- Props a thin equipment tray that sticks out forward from a bulkhead in an aeroplane's nose.
- Datum: front face of the bulkhead, at the tray's underside. The bulkhead is 6 mm thick and can be slotted to suit.
- The tray reaches 180 mm forward. It carries 360 g, centred 124 mm ahead, shared by two brackets 40 mm either side of the middle.
- A radio hangs between them, its sides 20 mm off the middle.
- About 30 mm of depth is free below the tray.
- Must hold in 4 g manoeuvres with little sag.
- Dry, inside the nose; a radio aerial stands nearby.
- Two a year.

Each bracket carries half of 360 g at 4 g, about 7 N, at 124 mm. That is 0.87 N m at the bulkhead.

An upright web is much stiffer than a thicker tray. I use 4 mm birch plywood, laser-cut: it glues to the tray along its whole top edge and doesn't disturb the aerial. At the bulkhead it is 18 mm deep, so the modulus is 4 x 18² / 6 = 216 mm³ and the stress 4 MPa. The sag at the load is a few tenths of a millimetre.

The bending falls off toward the front, so the lower edge rises from 18 mm deep to 7 mm. The bracket ends 130 mm ahead, just past the middle of the load.

A tab 8 mm high goes 6 mm into the bulkhead, flush with its far face. It sets the height and takes shear, so the glue line doesn't work alone.

CAD program (CadQuery, mm):

```python
"""Nose bracket, drawn lying on its side: x runs aft from the bulkhead's front face, y up from the tray's underside."""

import cadquery as cq

MID_PLY = 4
THICK_PLY = 6
TAB = 16
BRACKET_TAB = 10

bracket = (
    cq.Workplane("XY")
    .polyline([(0, 0), (-130, 0), (-130, -7), (-20, -18), (0, -18)])
    .close()
    .extrude(MID_PLY)
)

tab = (
    cq.Workplane("XY")
    .center(0, -BRACKET_TAB)
    .rect(2 * THICK_PLY, TAB / 2)
    .extrude(MID_PLY)
)

result = bracket.union(tab)
```
